The bell is the top of an outrunner motor: it joins magnet ring, shaft and propeller. Heights are from the motor's mounting face, on the axis. The steel ring has a 77 mm bore and 80 mm outside, and its upper end is at 20.5. The shaft is 12.04 mm across, with a 13.6 mm head from 24.5 to 26. The upper bearing's inner ring, 14.9 mm outside, ends at 15, and a fixed 19 mm bore surrounds the axis up to 16. Coils between radius 27 and 35 reach 17.8 and need air. The propeller sits at 26 with four M3 screws on a 20 mm circle. It pulls up with 90 N and takes 3 N m at 4,470 rpm. Outdoors, in rain. We need 480 a year.

Ring, shaft and propeller must run true to each other, so their seats are turned, in 6061-T6, and then anodised. A 76.9 mm spigot centres the ring under an 80 mm flange. The 12 mm bore is a press fit on the shaft. A recess at the top takes the shaft's head, so the propeller's 90 N pulls the bell against that head and not only on the press fit. Below, a 14.5 mm boss touches the bearing's inner ring alone.

The propeller's seat is 29.4 mm across, with 9 mm of metal for its four threads. Torque goes straight from ring to propeller through the web.

Eight milled windows let air to the coils and leave spokes 4 mm wide, 6 mm thick at the hub and 4 mm near the rim. At 3 N m each spoke takes 11 N at its outer end, about 11 MPa at its root. The web's underside is at 18.5, which clears the coils by 0.7 mm.

CAD program (CadQuery, mm):

```python
"""Motor bell."""

import cadquery as cq

PROP_CIRCLE = 20
BELL_OUTSIDE = [(7.25, 15), (7.25, 17), (14.5, 17), (15, 17.5), (15, 18.5), (38.2, 18.5), (38.46, 18.8), (38.46, 20.5), (40, 20.5), (40, 21.2), (39.5, 21.7), (23, 24.5), (15, 24.5), (15, 25.7), (14.7, 26)]
BELL_INSIDE = [(6, 15), (6, 24.1), (6.4, 24.5), (6.9, 24.5), (6.9, 26)]
BELL_WINDOWS, BELL_WINDOW = 8, [(17.5, -5.1), (33, -11.5), (35.5, 0), (33, 11.5), (17.5, 5.1)]


def revolved(outside, inside):
    """A turned body from its outer and inner profile, (radius, z) from bottom to top."""
    return cq.Workplane("XZ").polyline([*outside, *inside[::-1]]).close().revolve(360, (0, 0, 0), (0, 1, 0))


window = (
    cq.Workplane("XY")
    .polyline(BELL_WINDOW)
    .close()
    .extrude(30)
    .edges("|Z and (not >X)")
    .fillet(3)
    .edges("|Z and >X")
    .fillet(20)
)
prop_screws = cq.Workplane("XY").polarArray(PROP_CIRCLE / 2, 45, 360, 4).circle(1.5).extrude(30)

result = revolved(BELL_OUTSIDE, BELL_INSIDE).cut(prop_screws)
for k in range(BELL_WINDOWS):
    result = result.cut(window.rotate((0, 0, 0), (0, 0, 1), 360 * k / BELL_WINDOWS))
```
